- Spreads 48 W from a heater into a tube block, and is the watertight floor of the block's bay. Datum: middle of its underside, z up.
- Block: flat underside 77×47 at z 10. Its M3 screws reach 5 deep at (−24,7.75) and (24,−7.75), and enter unseen.
- Bay wall: ends at z 8, 77.6×47.6 inside, 80.8×50.8 outside, on a 3 mm gasket squeezed to 2.
- Ceramic heater 40×40×2 (±1%, square corners), backed by a pad 3 thick when squeezed. A clamp lies across z 0, with M3 screws 6 deep at (±34.5,0).
- Stands on four spacers, 7 across, at (±35,±19.5), with M3 screws 6.5 deep from below.
- Also holds a thermal fuse, 7.5×20×4.8, close to the heater, and a temperature probe, 3×8. Heater and fuse leads leave toward −y.
- Runs a little above 100 °C, the heater at up to 115 °C; water and ethanol above.
- 3,000 a year.

Aluminium 6061, milled from both sides and anodised, gives flat faces and good conduction. A pad of 77 x 47 mm enters the bay with 0.3 mm round it. The flange, 84 x 54 mm and 6 mm thick, carries the gasket.

From below, a 42 mm square pocket 5 mm deep takes heater and pad. Its 2.2 mm corners still clear a heater 1% oversize. The 5 mm of metal above costs 48 x 5 / (0.167 x 1,600) = 0.9 K. A 16 mm slot leads the wires out.

The fuse's slot lies 1 mm from the heater pocket, so it follows a runaway quickly. The probe's hole ends 3 mm under the top face, near the block.

Every thread is blind: tapping holes 8.2 mm deep leave 1.8 mm of metal, so no spill seeps through. Funnels 4.6 mm wide guide the block's screws in.

The part in FreeCAD (millimetres):

```python
"""Thermal plate. The bay's floor: a pad of the block's size that enters the bay, on a flange for the gasket."""

import FreeCAD as App
import Part
from FreeCAD import Vector

WAIST = (77, 47, 1)
WELL_GRID = (16, 15.5, 5, 3)
LEAD_IN = 0.5
BLOCK_SCREWS = [(s * 1.5 * WELL_GRID[0], -s * WELL_GRID[1] / 2) for s in (-1, 1)]
PLATE, PLATE_H, FLANGE_H = (84, 54, 4.5), 10, 6
POCKET, POCKET_H, LEAD_SLOT = (42, 42, 2.2), 5, 16  # its round corners clear the square ones of an as-fired heater
CUTOUT, CUTOUT_AT, SLOT_W = (7.5, 20, 4.8), (-26, -11), 8
SENSOR_AT = (26, 18)
SENSOR_HOLE = 3.1
SENSOR_DEPTH = 7
STANDOFFS = [(x, y) for x in (-35, 35) for y in (-19.5, 19.5)]
CLAMP_SCREWS = [(-34.5, 0), (34.5, 0)]
THREAD_L, TAP_HOLE_L, SCREW_FUNNEL = 7.3, 8.2, 4.6  # blind, so that nothing seeps through the plate
M3 = 3
M3_TAP = 2.5


def rounded(size, height):
    """A rounded prism that stands on z = 0."""
    box = Part.makeBox(size[0], size[1], height, Vector(-size[0] / 2, -size[1] / 2, 0))
    return box.makeFillet(size[2], [e for e in box.Edges if e.BoundBox.ZLength > height / 2])


pad = rounded(WAIST, PLATE_H)
pad = pad.makeChamfer(LEAD_IN, [e for e in pad.Edges if e.CenterOfMass.z > PLATE_H - 0.01])
plate = pad.fuse(rounded(PLATE, FLANGE_H)).removeSplitter()

# heater pocket and the slot for its leads
plate = plate.cut(rounded(POCKET, POCKET_H))
plate = plate.cut(Part.makeBox(LEAD_SLOT, PLATE[1], POCKET_H, Vector(-LEAD_SLOT / 2, -PLATE[1], 0)))

# cutout, open at the plate's edge and round at its inner end
x, y = CUTOUT_AT[0], CUTOUT_AT[1] + CUTOUT[1] / 2
plate = plate.cut(Part.makeBox(SLOT_W, 2 * CUTOUT[1], POCKET_H, Vector(x - SLOT_W / 2, y - 2 * CUTOUT[1], 0)))
plate = plate.cut(Part.makeCylinder(SLOT_W / 2, POCKET_H, Vector(x, y, 0), Vector(0, 0, 1), 180))

plate = plate.cut(Part.makeCylinder(SENSOR_HOLE / 2, SENSOR_DEPTH, Vector(*SENSOR_AT, 0)))

screws = [(Vector(x, y, PLATE_H), Vector(0, 0, -1)) for x, y in BLOCK_SCREWS]
screws += [(Vector(x, y, 0), Vector(0, 0, 1)) for x, y in STANDOFFS + CLAMP_SCREWS]
for at, direction in screws:
    plate = plate.cut(Part.makeCylinder(M3 / 2, THREAD_L, at, direction))
    plate = plate.cut(Part.makeCylinder(M3_TAP / 2, TAP_HOLE_L, at, direction))

for x, y in BLOCK_SCREWS:  # funnels lead the block's screws in
    funnel_h = (SCREW_FUNNEL - M3) / 2
    plate = plate.cut(Part.makeCone(M3 / 2, SCREW_FUNNEL / 2, funnel_h, Vector(x, y, PLATE_H - funnel_h)))

result = plate.removeSplitter()
Part.show(result)
```
